A pair of small steered wheels runs on one fixed 25 mm axle through a square post. This part keeps each wheel at its distance from the post.

It sits on the axle between the post's flat side and the inner ring of a 6205 ball bearing, whose face is 22 mm from the post. It may touch the inner ring only, which is about 34 mm across at its shoulder. A screwed cap at the axle's end clamps the whole row together with about 10 kN. Nothing turns against it. Water and grit reach it. Two per machine makes 300 a year.

This is a plain ring in compression. Its length is the 22 mm gap. The outside diameter is 32 mm, just under the inner ring's shoulder, so it supports the ring and stays off the moving parts. The bore is 25.2 mm, which slides over the axle without play that matters.

Inside their chamfers the end faces have 216 mm², so 10 kN gives 46 MPa, and any steel will do. I choose free-cutting 11SMnPb30, turned and parted off from bar in one setting, so both faces come out square to the bore. All four edges have 0.5 mm chamfers, which keep burrs off the bearing's face. Zinc plating deals with the water.

CAD program (FreeCAD, mm):

```python
"""Axle spacer."""

import FreeCAD as App
import Part
from FreeCAD import Vector

REAR_WHEEL_X = 92
REAR_HUB_W = 80
KING_W = 60
REAR_AXLE_D = 25


def half_section(*corners):
    """The section (r, z) of a round piece, ready to revolve about z."""
    points = [Vector(r, 0, z) for r, z in corners]
    return Part.Face(Part.makePolygon(points + points[:1]))


outer = 32
bore = REAR_AXLE_D + 0.2
length = REAR_WHEEL_X - (REAR_HUB_W + KING_W) / 2

section = half_section(
    (bore / 2 + 0.5, 0),
    (outer / 2 - 0.5, 0),
    (outer / 2, 0.5),
    (outer / 2, length - 0.5),
    (outer / 2 - 0.5, length),
    (bore / 2 + 0.5, length),
    (bore / 2, length - 0.5),
    (bore / 2, 0.5),
)

result = section.revolve(Vector(0, 0, 0), Vector(0, 0, 1), 360)
Part.show(result)
```
